We need the members that carry the floor of an oil bath between the two long beams of its base frame. Take the top of the frame as datum. The beams are 40 mm square tube, their tops lie at the datum, and their inner faces are 663.6 mm apart. The bath's floor is 1.5 mm sheet and must lie flat on beams and members alike. The members stand 397 mm apart, so each takes about 1.6 kN, spread along its length. Nothing may hang below the beams. The frame is welded up and then coated in an oven. It stands indoors, where oil may drip on it. Five go into each tank, 1,500 a year.

The member has to fill the gap between the beams and finish flush with them, so I use 40 mm square tube, sawn square to 663.6 mm. S235 welds readily to the beams.

With a 2 mm wall, 1.6 kN spread over the span gives 1,600 x 664 / 8 = 133 Nm, or about 38 MPa at mid-length. Yield is 235 MPa, so a thicker wall would only add weight.

Both ends are closed by the welds, and the air inside must escape in the oven. One 4 mm vent in the underside does that. It sits at mid-length, where the bending is greatest. Even if the hole triples the local stress, that is about 115 MPa, which this steady load allows. The top stays unbroken under the floor sheet.

The part in CadQuery (millimetres):

```python
"""Cross member, centred on the origin: the top of the frame is z = 20."""

import cadquery as cq

WIDTH = 746
SKIN = 1.2
VENT = 4  # lets the air out of a tube that is welded shut
TUBE = 40
WALL = 2
FRAME_Y = WIDTH / 2 - SKIN
MEMBER_L = 2 * (FRAME_Y - TUBE)


bore = (
    cq.Workplane("XY")
    .box(TUBE - 2 * WALL, MEMBER_L, TUBE - 2 * WALL)
    .edges("|Y")
    .fillet(WALL)
)
vent = (
    cq.Workplane("XY", origin=(0, 0, -TUBE / 2))
    .circle(VENT / 2)
    .extrude(WALL)
)

result = (
    cq.Workplane("XY")
    .box(TUBE, MEMBER_L, TUBE)
    .edges("|Y")
    .fillet(2 * WALL)
    .cut(bore)
    .cut(vent)
)
```
